- Swings a 70 mm plastic disc before a trolley to keep it in a trailer's bay, or up and away to free it.
- Datum: pivot axis; x away from the bay, z up, mm.
- Pivot: sleeve of 19.9 diameter and 11.5 length, between a boss and a cover plate.
- The trolley's end stands at x = −108 to −124. When shut, the disc must overlap it by 25 or more. Open, the lever should lean away from the bay.
- One fixed stud, 16 diameter, at (−39.1, −8.4), has to stop both ends of the swing.
- A sprung 10 mm ball at (29.1, −13.4) presses on the lever's face and should hold it open and shut.
- The disc is bolted on by M8.
- The trolley pushes the disc outward, along the pivot, with 500 N.
- 300 levers a year.

One stud can stop both ends if the arm meets it when shut and a tail meets it when open. Arm and tail are 32 mm wide and in line. With the stud 40 mm from the pivot, the swing is 180° − 2 × asin(24 / 40) = 106°, from 65° toward the bay to 41° away from it.

The disc sits 130 mm out. Shut, its edge reaches x = −153 and overlaps the trolley by 29 mm or more.

Two 7 mm holes at 32 mm radius, 106° apart, catch the ball at both ends. A sector between them keeps the ball on metal all the way.

At the pivot, 52 mm of hub less the 20 mm hole leaves 32 mm. The push gives 500 × 130 / (32 × 10² / 6) = 122 MPa, so 10 mm of S355 is ample. It is laser-cut, with the pivot reamed and the small holes drilled, then zinc plated.

The part in CadQuery (millimetres):

```python
"""Latch lever. Its arm lies on the stud when it is shut, and its tail when it is open; between the two detents, the ball rides on a sector."""

import math
import cadquery as cq

LATCH_LENGTH = 130
LATCH_TAIL = 36
LATCH_WIDTH = 32
LATCH_THICK, LATCH_HUB, LATCH_TIP = 10, 52, 48
LATCH_BORE = 20
DETENT_R = 32
DETENT_HOLE = 7
DETENT_RIM = 9
STUD_D = 16
STUD_REACH = 40
STUD_LEAD = math.degrees(math.asin((LATCH_WIDTH + STUD_D) / 2 / STUD_REACH))
LATCH_THROW = 180 - 2 * STUD_LEAD
CLEARANCE = {3: 3.4, 4: 4.5, 5: 5.5, 6: 6.6, 8: 9, 10: 11, 12: 13}


def polar(radius, degrees):
    """A point at an angle from the arm, towards the sector."""
    return radius * math.sin(math.radians(degrees)), radius * math.cos(math.radians(degrees))


track = [polar(DETENT_R, 180 - share * LATCH_THROW) for share in (0, 0.5, 1)]
rim = [polar(DETENT_R + DETENT_RIM, 180 - share * LATCH_THROW) for share in (0, 0.5, 1)]

# The sector's last detent has a round end, joined to the hub by a tangent
end = 180 - LATCH_THROW
lean = math.degrees(math.acos((LATCH_HUB / 2 - DETENT_RIM) / DETENT_R))


def round_end(degrees):
    x, z = polar(DETENT_RIM, degrees)
    return track[-1][0] + x, track[-1][1] + z


sector = (
    cq.Workplane("XZ")
    .moveTo(*rim[0])
    .threePointArc(rim[1], rim[2])
    .threePointArc(round_end(end - lean / 2), round_end(end - lean))
    .lineTo(*polar(LATCH_HUB / 2, end - lean))
    .threePointArc((-LATCH_HUB / 2, 0), (0, -LATCH_HUB / 2))
    .close()
    .extrude(LATCH_THICK / 2, both=True)
)
arm = (
    cq.Workplane("XZ")
    .center(0, (LATCH_LENGTH - LATCH_TAIL) / 2)
    .slot2D(LATCH_LENGTH + LATCH_TAIL + LATCH_WIDTH, LATCH_WIDTH, 90)
    .extrude(LATCH_THICK / 2, both=True)
)
tip = (
    cq.Workplane("XZ")
    .center(0, LATCH_LENGTH)
    .circle(LATCH_TIP / 2)
    .extrude(LATCH_THICK / 2, both=True)
)
holes = (
    cq.Workplane("XZ")
    .circle(LATCH_BORE / 2)
    .pushPoints([(0, LATCH_LENGTH)])
    .circle(CLEARANCE[8] / 2)
    .pushPoints([track[0], track[-1]])
    .circle(DETENT_HOLE / 2)
    .extrude(LATCH_THICK, both=True)
)

result = sector.union(arm).union(tip).cut(holes)
```
